A field robot hangs each pair of steered wheels on a cross beam, which turns on one lengthwise pivot in the frame. The same beam serves at the front, where it rocks ±8°, and at the rear, where it is locked.

Datum: beam centre, x along the axle, y forward, z up.
- Pivot housing: steel tube, 70 mm outside, wall at least 10 mm, 200 mm long, along y through the centre
- Steering heads: upright bearing housings, 130 mm diameter, at x = ±750, held between plates whose facing sides lie at z = ±50 and which reach inboard at least to x = ±565
- Frame stops at z = ±60.3, up to x = ±70, to be met at 8°
- Frame slot: z = ±64, closed at y = -56, open forward
- Each wheel: 6 kN upward, tripled in bumps; 2.65 kN drive force at the ground, 796 mm below
- Outdoors, in mud; 10 a year

The head plates fix the height at 100 mm, so I take 100 × 100 × 5 square tube in S355, sawn to 1,336 mm and powder coated after welding. A closed section suits the load, because drive force twists the beam as well: 2.65 × 0.796 = 2.1 kN·m gives 23 MPa.

Bending peaks at the pivot, where a 70.2 mm hole passes through both side walls. About 48 cm³ remains there, not counting the welded housing. The moment is 6 × 0.75 = 4.5 kN·m, so the stress is 94 MPa, or about 280 MPa in bumps. A 3 mm wall would reach 420 MPa, past the steel's 355.

Drive force also bends the beam forward, by 2.65 × 0.75 = 2.0 kN·m. The holed side walls leave only about 23 cm³ against that, so it adds 88 MPa, and a bump at full drive would bring the bare section to about 370 MPa. The beam therefore needs the pivot housing welded all round to both side walls. Counting only the 5 mm of its length that lies in each wall, 10 mm thick, the stress falls to about 320 MPa.

The ends stop 17 mm short of the bearing housings. They still lie at least 103 mm between the head plates, which gives long welds. The hole's 0.2 mm of play lets the pivot housing slide in before it is welded.

The model, in CadQuery:

```python
"""Axle beam. Here z runs along the axle, x forward and y up, from the beam's centre."""

import cadquery as cq

BEAM = 100
BEAM_WALL = 5
BEAM_L = 1336
ROCK_BOSS = 70

bore = (
    cq.Workplane("XY")
    .box(BEAM - 2 * BEAM_WALL, BEAM - 2 * BEAM_WALL, BEAM_L)
    .edges("|Z")
    .fillet(BEAM_WALL)
)
rock_hole = cq.Workplane("YZ").circle((ROCK_BOSS + 0.2) / 2).extrude(BEAM, both=True)

beam = (
    cq.Workplane("XY")
    .box(BEAM, BEAM, BEAM_L)
    .edges("|Z")
    .fillet(2 * BEAM_WALL)
    .cut(bore)
    .cut(rock_hole)
)

result = beam
```
